Where the fin meets the fuselage, its skins flare out and end just above the roof. Something must join both skins and the fin's post to the roof there, all by gluing.

Use the roof's ridge as the line u, aft from the start of the spine, and v square to it. The hinge line crosses the ridge at u 378 and leans 21.8° aft of square. The roof falls 3° to each side. Between the skins at the roof there is 63 mm at u 130, narrowing to 32 at u 354, where the post's front face stands; 20 mm higher the skins have drawn in.

A 16 mm tube, a 10 mm dowel and a 3 mm lead pass down through the roof, parallel to the hinge line and 126, 44 and 60 mm ahead of it. Side load on the fin reaches 830 N, and its middle lies about 210 mm above the roof. Thirty are needed each year.

The flanks and the underside are curved or sloped, and 30 a year would not repay a mould, so the foot is printed in PA12 powder and painted except where it is glued.

It is a tray with walls of 2.5 mm, measured along and across the roof, and a floor of 2.4 mm. Square to their steepest slope, at the top of the front corners, the walls are 2.0 mm. The floor is ridged to sit astride the roof. The rim follows the flare of the skins up to 20 mm above the ridge, which gives roughly 9,000 mm² of glue face on the two sides. If the glue took all of the 830 N, the push alone would put 0.1 MPa on it. But the load acts 210 mm up, and tips the fin with 174 N m. On two sides that lie 22 mm from the middle on average, that makes 0.9 MPa of shear, which is little for epoxy on roughened PA12. Under the floor it makes a pull of about 2.4 MPa at the front corners. That leaves less in hand, but tube and dowel run on down through the roof and take a share of it.

Tube and dowel pass through solid bosses with walls of 3.65 mm and holes 0.2 mm over size. They lean with the hinge line, and hold both pins over the tray's full height. An 8 mm hole lets the lead through. The tray is open at the top, so loose powder falls out.

CAD program (CadQuery, mm):

```python
"""Fin foot. A tray that sits astride the spine: both skins and the post are bonded to its rim, and its floor to the roof. x is u, y is v, and z runs across the fin."""

import math
import cadquery as cq

PLY = 6
BOND = 0.1
SLOT_PLAY = 0.2
TAIL_X = 2490
CROWN = 3
SPINE_X, SPINE_Z, SPINE_END_Z = 1900, 764, 654  # the spine runs straight from here to the tail
FIN_EDGE = (141, 0.59)
RUDDER_HINGE = (378, 0.4)
DORSAL_LENGTH, DORSAL_HEIGHT, FLARE_WIDTH, FLARE_HEIGHT = 125, 92, 13, 60
FIN_HALF, FIN_TAPER, FIN_WEDGE, FIN_FLAT = 12.5, 0.008, 0.035, 0.62
FIN_POST_AHEAD = 16
FIN_TUBE_AHEAD = 126
FIN_TUBE_D = 16
FIN_DOWEL_AHEAD = 44
FIN_DOWEL_D = 10
FIN_LEAD_AHEAD = 60
FIN_PINS = ((FIN_TUBE_D, FIN_TUBE_AHEAD), (FIN_DOWEL_D, FIN_DOWEL_AHEAD))
FIN_FOOT_FROM = 130
FIN_FOOT_HEIGHT = 20
FIN_FOOT_WALL = 2.5
FIN_LEAD_D = 8


def cos(degrees):
    return math.cos(math.radians(degrees))


def sin(degrees):
    return math.sin(math.radians(degrees))


def tan(degrees):
    return math.tan(math.radians(degrees))


def steps(start, end, count):
    return [start + (end - start) * k / count for k in range(count + 1)]


def smooth(points):
    return cq.Edge.makeSpline([cq.Vector(*p) for p in points], parameters=[float(k) for k in range(len(points))])


SPINE_SLOPE = math.degrees(math.atan((SPINE_Z - SPINE_END_Z) / (TAIL_X - SPINE_X)))
HINGE_LEAN = math.degrees(math.atan(RUDDER_HINGE[1]))
ACROSS_HINGE = cq.Plane(
    origin=(RUDDER_HINGE[0], 0, 0),
    xDir=(cos(HINGE_LEAN), -sin(HINGE_LEAN), 0),
    normal=(sin(HINGE_LEAN), cos(HINGE_LEAN), 0),
)


def on_line(line, v):
    return line[0] + line[1] * v


def fin_chord(v):
    """From the hinge to the inside of the leading edge, which sweeps into the spine."""
    return on_line(RUDDER_HINGE, v) - on_line(FIN_EDGE, v) + DORSAL_LENGTH * max(1 - v / DORSAL_HEIGHT, 0) ** 3


def fin_inside(u, v):
    """Half the fin's inside width: flat flanks, an elliptic nose, and a flare at the foot."""
    ahead, length = on_line(RUDDER_HINGE, v) - u, fin_chord(v)
    flare = FLARE_WIDTH * max(1 - v / FLARE_HEIGHT, 0) ** 2 * (0.15 + ahead / length)
    nose = max(ahead / length - FIN_FLAT, 0) / (1 - FIN_FLAT)
    return (FIN_HALF - FIN_TAPER * v + FIN_WEDGE * ahead + flare) * math.sqrt(max(1 - nose ** 2, 0))


def symmetric(points, v):
    """A wire at height v with this outline above z = 0, from nose to tail, and the same below."""
    above = [(u, v, w) for u, w in points]
    below = [(u, v, -w) for u, w in points]
    return cq.Wire.assembleEdges([
        smooth(below),
        cq.Edge.makeLine(cq.Vector(*below[-1]), cq.Vector(*above[-1])),
        smooth(above[::-1]),
        cq.Edge.makeLine(cq.Vector(*above[0]), cq.Vector(*below[0])),
    ])


FIN_ROOT_HOLES = [*((d + SLOT_PLAY, ahead) for d, ahead in FIN_PINS), (FIN_LEAD_D, FIN_LEAD_AHEAD)]


def fin_rod(d, ahead):
    """A rod parallel to the hinge, this far ahead of it."""
    return cq.Workplane(ACROSS_HINGE).workplane(offset=-130).center(-ahead, 0).circle(d / 2).extrude(170)


def fin_foot_body(inset, levels):
    """The room inside the flare of the skins, ahead of the post."""
    def section(v):
        back = on_line(RUDDER_HINGE, v) - (FIN_POST_AHEAD + PLY) / cos(HINGE_LEAN) - BOND - inset
        return symmetric([(u, fin_inside(u, v) - 2 * BOND - inset) for u in steps(FIN_FOOT_FROM + inset, back, 16)], v)
    return cq.Workplane(obj=cq.Solid.makeLoft([section(v) for v in levels]))


levels, reach = steps(-3, FIN_FOOT_HEIGHT, 5), 2 * RUDDER_HINGE[0]


def roof(v):
    eaves = v - 50 * tan(CROWN) * cos(SPINE_SLOPE)
    return cq.Workplane("YZ").polyline([(v, 0), (eaves, 50), (-20, 0), (eaves, -50)]).close().extrude(reach)


hollow = fin_foot_body(FIN_FOOT_WALL, [*levels, FIN_FOOT_HEIGHT + 5]).cut(roof(BOND + FIN_FOOT_WALL))
for d, ahead in FIN_PINS:
    hollow = hollow.cut(fin_rod(d + 3 * FIN_FOOT_WALL, ahead))

piece = fin_foot_body(0, levels).cut(roof(2 * BOND)).cut(hollow)
for d, ahead in FIN_ROOT_HOLES:
    piece = piece.cut(fin_rod(d, ahead))

result = piece
```
